A delivery robot's rear axle tube, 48 mm in diameter, hangs from its suspension in two split clamps, and this part is the removable lower half. Between tube and clamp lies a rubber sleeve, 48 mm inside, 54 outside and 20 long, which must be lightly squeezed. The fixed upper half has a flat joint face level with the tube's axis and two M8 threads, 15 mm deep and 72 mm apart, that open downward. Wheel load pushes the tube up into the fixed half; the lower half carries the axle when the suspension drops, 1 kN at most. Nothing may hang more than 70 mm below the axis. The need is 50 a year, in splash and grit.

I mill it from 20 mm aluminium flat bar, as wide as the rubber sleeve. Fifty a year don't pay for a casting, and 6061 stands road splash bare.

The half bore has a radius of 26.5 mm, while the sleeve's outside is 27. With the joint faces tight together, the 3 mm rubber is squeezed by half a millimetre, a sixth. The faces set that, not the fitter's torque wrench.

Two 9 mm holes, 72 mm apart, run the full 33 mm height, so M8 x 45 screws come up from below and enter the threads by 12 mm. Between hole and bore 5 mm of metal is left.

The cap bends most under the tube, where it is 6.5 mm thick. Taken as a straight bar between the screws, 1 kN makes 18 N m, or 128 MPa, against a yield of about 275. The outside stays a plain block, 92 mm long. With the screw heads it hangs 41 mm below the axis.

The model, in CadQuery:

```python
"""Axle cap. The tube's axis is the z axis, and y points down from the joint face at y = 0."""

import cadquery as cq

CLAMP_T = 20
CLAMP_PITCH = 72
CLAMP_R = 26.5
CLAMP_BACK = 33
CLEAR = {3: 3.4, 4: 4.5, 5: 5.5, 6: 6.6, 8: 9, 10: 11}
SIDES = (-1, 1)  # the two screws, either way along x


def clamp_half(top):
    bore = cq.Workplane("XY").circle(CLAMP_R).extrude(CLAMP_T)
    return (
        cq.Workplane("XY")
        .box(CLAMP_PITCH + 20, top, CLAMP_T, centered=(True, False, False))
        .cut(bore)
    )


cap = (
    clamp_half(CLAMP_BACK)
    .copyWorkplane(cq.Workplane("XZ"))
    .pushPoints([(s * CLAMP_PITCH / 2, CLAMP_T / 2) for s in SIDES])
    .hole(CLEAR[8])
)

result = cap
```
